This is the driving sprocket of a robot's knee. It sits on a gear drive in the thigh and pulls an ISO 606 06C chain: pitch 9.525 mm, rollers 5.08, 4.77 between the inner plates, plates 9 high. The driven wheel has 27 teeth. The drive gives 26 N m, 74 at peak, and the knee needs 33 and 95.

Measure from the chain's middle plane. The drive's output face, 48 across, lies 6.5 mm behind it. It has six M5 threads on a 30 mm circle, and on the same circle, midway between two of them, a 4 mm dowel that stands 2 mm proud. A closed, greased case has its inner walls 7 mm either side of the middle plane, with a 50 mm opening round the output. The sprocket swings with the thigh, so weight counts. It may be replaced as it wears. 100 a year.

The ratio sets the teeth: 27 × 26 / 33 = 21.3, so 21 is the most that still gives the knee its torque. More teeth mean less chain pull, so I take all 21. The pitch radius is then 32 mm and the peak pull 74 / 0.032 = 2.3 kN.

I turn the blank from 7075 and mill the tooth gaps. Steel would wear longer but weigh nearly three times as much on a swinging thigh. Hard anodising gives the teeth a wearing skin, and the part is replaceable.

The teeth are 4.3 mm wide for the chain's 4.77, with bevelled tips. The hub is 41 mm across, well inside the chain's plates. Its web is 7 mm thick, with a recess in front: the M5 cap heads end 5.5 mm from the middle plane, 1.5 short of the case. Close 5.2 mm screw holes centre it, as the output has no spigot. The 20 mm bore and five small holes save weight.

The part in build123d (millimetres):

```python
"""Drive sprocket."""

import math
from build123d import *

LEAD = 0.4
LD_OUT = 2
LD_OUT_PCD = 30
CHAIN_PITCH = 9.525
CHAIN_ROLLER = 5.08
DRIVE_TEETH = 21
TOOTH_W = 4.3
CHAIN_OUT = 8.5
CUT = Mode.SUBTRACT


def ring_of(d, count, start=0, about=(0, 0)):
    """Points on a bolt circle."""
    turns = [math.radians(start + 360 * k / count) for k in range(count)]
    return [(about[0] + d / 2 * math.cos(t), about[1] + d / 2 * math.sin(t)) for t in turns]


def closed(corners):
    """The face within corners that are points, or arcs as three points, joined by lines."""
    edges = [Edge.make_three_point_arc(*c) for c in corners if len(c) == 3]
    edges += [Edge.make_line(a[-1], b[0]) for a, b in zip(corners, corners[1:] + corners[:1]) if (a[-1] - b[0]).length > 1e-6]
    return Face(Wire(edges))


def belt(circles):
    """The outline that a belt takes anticlockwise round circles (x, y, radius); a negative radius presses it in."""
    runs = []
    for a, b in zip(circles, circles[1:] + circles[:1]):
        runs.append(math.atan2(b[1] - a[1], b[0] - a[0]) - math.acos((a[2] - b[2]) / math.dist(a[:2], b[:2])))
    corners = []
    for (x, y, r), come, go in zip(circles, runs[-1:] + runs[:-1], runs):
        wrap = (go - come) % math.tau if r > 0 else -((come - go) % math.tau)
        corners.append([Vector(x + r * math.cos(come + wrap * f), y + r * math.sin(come + wrap * f)) for f in ((0, 0.5, 1) if r else (0,))])
    return closed(corners)


def slab(sketch, start, end, plane=Plane.XY, mode=Mode.ADD):
    """Extrudes a sketch, or several, between two heights over a plane."""
    faces = [plane.offset(start) * face for face in (sketch if isinstance(sketch, list) else [sketch])]
    extrude(faces, amount=abs(end - start), dir=plane.z_dir * math.copysign(1, end - start), mode=mode)


def bosses(points, d, start, end, plane=Plane.XY, mode=Mode.ADD):
    with Locations(*[plane.location * Pos(u, v, (start + end) / 2) for u, v in points]):
        Cylinder(d / 2, abs(end - start), mode=mode)


def holes(points, d, start, end, plane=Plane.XY):
    bosses(points, d, start, end, plane, CUT)


def turned(profile, plane=Plane.XY, mode=Mode.ADD):
    """Revolves a section of (diameter, height) about the plane's normal; a third number chamfers that corner."""
    spots, points = [Vector(p[0] / 2, 0, p[1]) for p in profile], []
    for k, (p, at) in enumerate(zip(profile, spots)):
        points += [at + (spots[(k + way) % len(spots)] - at).normalized() * p[2] for way in (-1, 1)] if len(p) > 2 else [at]
    revolve(plane * Face(Wire.make_polygon(points)), Axis(plane.origin, plane.z_dir), mode=mode)


LD_OUT_SCREWS = ring_of(LD_OUT_PCD, 6, 30)
LD_DOWEL = ring_of(LD_OUT_PCD, 1)


def pitch_radius(teeth):
    return CHAIN_PITCH / 2 / math.sin(math.pi / teeth)


def tooth_rim(teeth):
    tips = round(2 * pitch_radius(teeth) + 5)
    return [(tips - 7, -TOOTH_W / 2), (tips, 1 - TOOTH_W / 2), (tips, TOOTH_W / 2 - 1), (tips - 7, TOOTH_W / 2)]


def tooth_gaps(teeth):
    """Roller seats with flanks that open by 50 degrees."""
    r, seat = pitch_radius(teeth), 0.51 * CHAIN_ROLLER
    mouth = seat / math.cos(math.radians(25)) + 3 * math.tan(math.radians(25))
    gap = belt([(r, 0, seat), (r + 3, -mouth, 0), (r + 3, mouth, 0)])
    slab([Rot(Z=360 * k / teeth) * gap for k in range(teeth)], -TOOTH_W / 2, TOOTH_W / 2, mode=CUT)


SPROCKET_FACE = LD_OUT - CHAIN_OUT  # the knee drive's output face, from the chain's middle
SPROCKET_SEAT = 0.5  # its screws' heads are sunk, to clear the case

with BuildPart() as sprocket:
    turned([(20, SPROCKET_FACE), (41, SPROCKET_FACE, LEAD), (41, -TOOTH_W / 2), *tooth_rim(DRIVE_TEETH), (42, TOOTH_W / 2, LEAD), (42, SPROCKET_SEAT), (20, SPROCKET_SEAT)])
    tooth_gaps(DRIVE_TEETH)
    holes(LD_OUT_SCREWS, 5.2, SPROCKET_FACE, TOOTH_W / 2)
    holes(LD_DOWEL, 4.1, SPROCKET_FACE, TOOTH_W / 2)
    holes(ring_of(LD_OUT_PCD + 1, 6)[1:], 6.5, SPROCKET_FACE, TOOTH_W / 2)  # for lightness

result = sprocket.part
```
